Design the outer ply of an endless track for a 350 kg robot that climbs 40 degree stairs and turns on the spot. Under it lies a half-cured inner ply of natural rubber, 110 mm wide and 5.75 mm thick, with 98 drive lugs 30.2 mm apart. On the back of that ply a layer of steel cord is wound, 1.5 mm thick and 100 mm wide, centred, and 2,961 mm round. The finished band is to be 12 mm thick without its grips, and bends round an idler of 100 mm. No water may reach the cord. Two tracks carry each machine, at up to 3.3 km/h; 80 plies a year.

The ply has to grip, bend and seal the cord in. Natural rubber tears hard and bonds to the half-cured rubber beneath, so the tread is pressed over ply and cord and cured to one band with them.

It is 6.25 mm thick and leaves 4.75 mm over the cord. The cord is 10 mm narrower than the band, so along each edge 5 mm of rubber meets rubber and closes it off.

There are 49 cleats across the full width, one for every second lug. Each stands behind a lug, where the band is thick already, and the band between them stays thin enough to bend round the idler. They are 11 mm high and 60.4 mm apart, 18 mm long at the top and about 33 at the foot. That leaves some 28 mm at the foot for a stair's edge to drop into. The sloping flanks stiffen the cleat, shed mud and let the band leave the mould.

CAD program (CadQuery, mm):

```python
"""Track tread. Cured on to the inner ply, it buries the cord on all sides."""

import math
import cadquery as cq


def polar(r, angle):
    return r * math.cos(math.radians(angle)), r * math.sin(math.radians(angle))


def pm(a, middle=0):
    return middle - a, middle + a


WHEEL_PITCH = 195
WHEEL_D = 130
WHEEL_X = [WHEEL_PITCH * (k - 2.5) for k in range(6)]
TRACK_W = 110
BAND = 12
CLEAT = 11
CLEATS = 49
LUGS = 2 * CLEATS
CORD_W, CORD_T, CORD_AT = 100, 1.5, 6.5  # the ply of endless steel cords; its middle, from the inner face, is the pitch line
INNER_PLY = CORD_AT - CORD_T / 2
WHEEL_Z = WHEEL_D / 2 + BAND + CLEAT
IDLER, IDLER_D = (-390, 380), 100
SPROCKET = (590, 300)
SPROCKET_D = 160

ROLLERS = [((WHEEL_X[0], WHEEL_Z), WHEEL_D / 2), ((WHEEL_X[-1], WHEEL_Z), WHEEL_D / 2), (SPROCKET, SPROCKET_D / 2), (IDLER, IDLER_D / 2)]
RUNS = [(math.degrees(math.atan2(b[1] - a[1], b[0] - a[0]) - math.acos((ra - rb) / math.dist(a, b))) + 100) % 360 - 100
        for (a, ra), (b, rb) in zip(ROLLERS, ROLLERS[1:] + ROLLERS[:1])]


def on_roller(k, angle, out=0):
    centre, r = ROLLERS[k % 4]
    return cq.Vector(*centre) + cq.Vector(*polar(r + out, angle))


RUN_LENGTHS = [(on_roller(k + 1, RUNS[k]) - on_roller(k, RUNS[k])).Length for k in range(4)]
WRAPS = [(RUNS[(k + 1) % 4] - RUNS[k]) % 360 for k in range(4)]
WRAP_LENGTHS = [math.radians(WRAPS[k]) * (ROLLERS[(k + 1) % 4][1] + CORD_AT) for k in range(4)]
LUG_PITCH = (sum(RUN_LENGTHS) + sum(WRAP_LENGTHS)) / LUGS
FIRST_LUG = RUN_LENGTHS[0] + WRAP_LENGTHS[0] + RUN_LENGTHS[1]  # where the track meets the sprocket


def on_track(s):
    """A frame on the band's inner face, s along its cords, with x outward."""
    s %= LUGS * LUG_PITCH
    for k in range(4):
        if s <= RUN_LENGTHS[k]:
            point = on_roller(k, RUNS[k]) + cq.Vector(*polar(s, RUNS[k] + 90))
            return cq.Location(point, cq.Vector(0, 0, 1), RUNS[k])
        s -= RUN_LENGTHS[k]
        if s <= WRAP_LENGTHS[k]:
            angle = RUNS[k] + WRAPS[k] * s / WRAP_LENGTHS[k]
            return cq.Location(on_roller(k + 1, angle), cq.Vector(0, 0, 1), angle)
        s -= WRAP_LENGTHS[k]


def band(inner, outer, width):
    """The section that follows the track's path between two heights above the rollers."""
    section = cq.Workplane("XY", origin=(0, 0, -width / 2))
    for out in (outer, inner):
        start = on_roller(0, RUNS[0], out)
        section = section.moveTo(start.x, start.y)
        for k in range(4):
            run_end, middle, wrap_end = [on_roller(k + 1, RUNS[k] + f * WRAPS[k], out) for f in (0, 0.5, 1)]
            section = section.lineTo(run_end.x, run_end.y).threePointArc(middle, wrap_end)
        section = section.close()
    return section


def make_track_cord():  # 60 turns side by side, drawn as one ply
    return band(*pm(CORD_T / 2, CORD_AT), CORD_W).extrude(CORD_W)


cleat = (
    cq.Workplane("XY", origin=(0, 0, -TRACK_W / 2))
    .polyline([(BAND - 4, -19), (BAND + CLEAT, -9), (BAND + CLEAT, 9), (BAND - 4, 19)])
    .close()
    .extrude(TRACK_W)
    .val()
)
cleats = cq.Workplane("XY").newObject(
    [cleat.moved(on_track(FIRST_LUG + (2 * k + 1) * LUG_PITCH)) for k in range(CLEATS)]
)

tread = (
    band(INNER_PLY, BAND, TRACK_W)
    .extrude(TRACK_W)
    .union(cleats)
    .cut(make_track_cord())
)

result = tread
```
